Design the piece that holds a steering gearmotor to the housing of a vehicle's drive wheel. Origin: the steering axis, at the level of the housing's seat, which faces down.

- Seat: underside of an iron flange, radius 85 mm, 9 mm thick, free to drill near its rim. A piece up to 10 mm thick fits where x exceeds 65 mm, within 40 mm of the point (87, −63), and anywhere beyond y = −70. Below it, screw heads and their key have room where x exceeds 65 mm, and between y = −70 and −33 where x exceeds 55.5 mm.
- Gearmotor: axis 118 mm out at −42°, hung from below; 42 mm spigot 11 mm high, four M5 threads on a 52 mm circle.
- Its pinion meshes at radius 100 mm, about 21 mm above the seat level. Peak steering torque is 400 N m.
- Two switches, 28 × 10 × 5 mm, lie at seat level 22° each side of the gearmotor, inner ends at radius 89 mm, with M3 holes 17 and 24 mm from that end.
- A fixed lug at radius 86.5 to 100 mm, reaching 3 mm below seat level, must be stopped 30° each side of the gearmotor. It is 10 mm wide and hits with 4.6 kN.
- 600 a year.

Every interface lies on one level, so a flat plate does the job: 8 mm S355, laser-cut, with the spigot bore and dowel holes finished by milling, and the M3 holes drilled and tapped. It fits the 10 mm of room and lets the gearbox's 11 mm spigot pass through.

The peak tooth force is 400 N m / 0.1 m = 4 kN, acting well to one side of the seat. A tongue therefore runs along the flange's rim to +28°. Four M8 holes are spread from −36° to +22° at radius 78 mm, with two 6 mm dowel holes between them to fix the gear mesh.

Round the gearmotor the outline is a 33 mm radius. Two wings carry the switches in tapped M3 holes. The wings end 27° each side of the gearmotor; half the lug's width adds 3°, so the flanks stop it at 30°. The inner edge steps round the casting with 0.5 mm to spare, and its corners have 2 mm radii.

CAD program (CadQuery, mm):

```python
"""Steering bracket. z = 0 is its underside; the seat level is its top, at z = 8."""

import math
import cadquery as cq

EDGE = 0.5
CLEAR = {3: 3.4, 4: 4.5, 5: 5.5, 6: 6.6, 8: 9}
STEER_MODULE = 2
RING_TEETH = 100
PINION_TEETH = 18
BACK_Y = -38
FLANGE_R = 85
BRACKET_SEAT_X = 65
RELIEF_X = 55.5
PINION_ANGLE, STEER_CENTRES = -42, STEER_MODULE * (RING_TEETH + PINION_TEETH) / 2  # the gearmotor's axis
BRACKET_T, BRACKET_NOSE, WING_HALF, BRACKET_IN, TONGUE_END, BRACKET_CORNER = 8, 33, 27, 86.5, 28, 2
BRACKET_BOLT_R, BRACKET_SCREW_ANGLES, BRACKET_DOWEL_ANGLES = 78, (-36, -10, 4, 22), (-24, 13)  # four M8 hold the peak tooth force by friction
BRACKET_HEEL_X, BRACKET_KNEE_Y = 49, -57  # its inner edge follows the casting
SWITCH_HALF = 22
SWITCH_R = 89
SWITCH_HOLES = (17, 24)
GEARBOX_SPIGOT = 42
GEARBOX_PCD = 52


def polar(r, angle, centre=(0, 0)):
    return (centre[0] + r * math.cos(math.radians(angle)), centre[1] + r * math.sin(math.radians(angle)))


def ring_of(r, angles, centre=(0, 0)):
    return [polar(r, a, centre) for a in angles]


PINION_AT = polar(STEER_CENTRES, PINION_ANGLE)
SWITCH_ANGLES = (PINION_ANGLE - SWITCH_HALF, PINION_ANGLE + SWITCH_HALF)
SWITCH_SCREWS = [polar(SWITCH_R + x, a) for a in SWITCH_ANGLES for x in SWITCH_HOLES]
GEARBOX_SCREWS = ring_of(GEARBOX_PCD / 2, [PINION_ANGLE + a for a in range(45, 360, 90)], PINION_AT)

wing_a, wing_b, edge = PINION_ANGLE - WING_HALF, PINION_ANGLE + WING_HALF, BRACKET_SEAT_X + EDGE
chord = 2 * STEER_CENTRES * math.sin(math.radians(WING_HALF / 2))
tangent = 90 + WING_HALF / 2 - math.degrees(math.acos(BRACKET_NOSE / chord))
nose = ring_of(BRACKET_NOSE, [PINION_ANGLE + side * tangent for side in (-1, 0, 1)], PINION_AT)
heel_angle = -math.degrees(math.acos(BRACKET_HEEL_X / BRACKET_IN))
heel, tongue = polar(BRACKET_IN, heel_angle), polar(FLANGE_R, TONGUE_END)


def is_corner(e):
    """True for the upright edges away from the nose, which runs smoothly into the wings."""
    c = e.Center()
    return math.hypot(c.x - PINION_AT[0], c.y - PINION_AT[1]) > BRACKET_NOSE + 0.01


bracket = (
    cq.Workplane("XY")
    .moveTo(*polar(BRACKET_IN, wing_a))
    .lineTo(*polar(STEER_CENTRES, wing_a))
    .lineTo(*nose[0])
    .threePointArc(nose[1], nose[2])
    .lineTo(*polar(STEER_CENTRES, wing_b))
    .lineTo(*polar(FLANGE_R, wing_b))
    .threePointArc(polar(FLANGE_R, (wing_b + TONGUE_END) / 2), tongue)
    .lineTo(edge, tongue[1])
    .lineTo(edge, BACK_Y - EDGE)
    .lineTo(RELIEF_X + EDGE, BACK_Y - EDGE)
    .lineTo(RELIEF_X + EDGE, BRACKET_KNEE_Y)
    .lineTo(*heel)
    .threePointArc(polar(BRACKET_IN, (heel_angle + wing_a) / 2), polar(BRACKET_IN, wing_a))
    .close()
    .extrude(BRACKET_T)
    .edges("|Z")
    .filter(is_corner)
    .fillet(BRACKET_CORNER)
)

bracket = (
    bracket.faces(">Z")
    .workplane(origin=(0, 0, BRACKET_T))
    .pushPoints([PINION_AT])
    .hole(GEARBOX_SPIGOT)
    .pushPoints(GEARBOX_SCREWS)
    .hole(CLEAR[5])
    .pushPoints(SWITCH_SCREWS)
    .hole(3)
    .pushPoints(ring_of(BRACKET_BOLT_R, BRACKET_SCREW_ANGLES))
    .hole(CLEAR[8])
    .pushPoints(ring_of(BRACKET_BOLT_R, BRACKET_DOWEL_ANGLES))
    .cskHole(6, 6 + 2 * 0.3, 90)
)

result = bracket
```
